On a wheeled patrol robot, each suspension link pivots on a pin through two upright 6 mm steel cheeks that stand square on a 3 mm steel wall. At peak drive torque the link pulls or pushes the outer cheek with 3.2 kN, square to the wall, and the bare wall would bend. We need a tie between that cheek and the wall's stiff end, 400 a year. Measured from the axle line, the cheek's outer face is at 22 mm, and a cross plate backs the wall out to 57 mm. At full bump the link's top face passes 204 mm above the ground at 24 mm out from the wall, and rises outward from there at 16 degrees; the tie must stay above it. Spray and road salt reach it.

The pull has to travel from the cheek to the place where the cross plate stiffens the wall, so the piece is a flat triangular web in the corner between them. I cut it by laser from 6 mm S235, as thick as the cheek, weld it along both legs and powder coat it with the chassis.

The leg on the wall ends at 57 mm, level with the cross plate's far face. The leg on the cheek reaches 24 mm out, where the link's top face comes no higher than 204 mm, so the web can sit low, just above it.

The inner corner is clipped by 5 mm to clear the weld between cheek and wall. That leaves 19 mm of contact on the cheek: 3,200 N / (19 × 6) = 28 MPa in shear. The pull also has a lever of up to 35 mm, from the cheek to the cross plate's far face. The two legs hold it as a couple, and the middle of the contact is 14.5 mm from the wall: 3,200 × 35 / 14.5 = 7,700 N square to the cheek, or 68 MPa more. Together that is about 83 MPa, against S235's yield of 235. How far the cheek itself bends under that push isn't worked out here. Both tips end in a 5 mm blunt edge, so that the weld doesn't burn away a sharp point.

The model, in FreeCAD:

```python
"""Cheek gusset. Ties the outer cheek to the wall's stiff end at the cross plate, so that the lower link's pull and push don't bend the wall. Its clipped corner clears the cheek's weld.
y = 0 is the axle line, and the web lies on its -y side; the wall's face is at x = 38; z = 0 is the middle of the web's thickness, 211 above the ground."""

import FreeCAD as App
import Part
from FreeCAD import Vector

WHEELBASE = 556
AXLE_Y = WHEELBASE / 2
WALL_X = 38
WALL_END = 335
CHEEK_Y = 22
CHEEK_T = 6
GUSSET_W = 24
GUSSET_CLIP = 5

x, y, toe, end = WALL_X, -CHEEK_Y, WALL_X + GUSSET_W, AXLE_Y - WALL_END
points = [(x + GUSSET_CLIP, y), (toe, y), (toe, y - GUSSET_CLIP), (x + GUSSET_CLIP, end), (x, end), (x, y - GUSSET_CLIP)]
outline = Part.makePolygon([Vector(px, py, -CHEEK_T / 2) for px, py in points + points[:1]])

result = Part.Face(outline).extrude(Vector(0, 0, CHEEK_T))
Part.show(result)
```
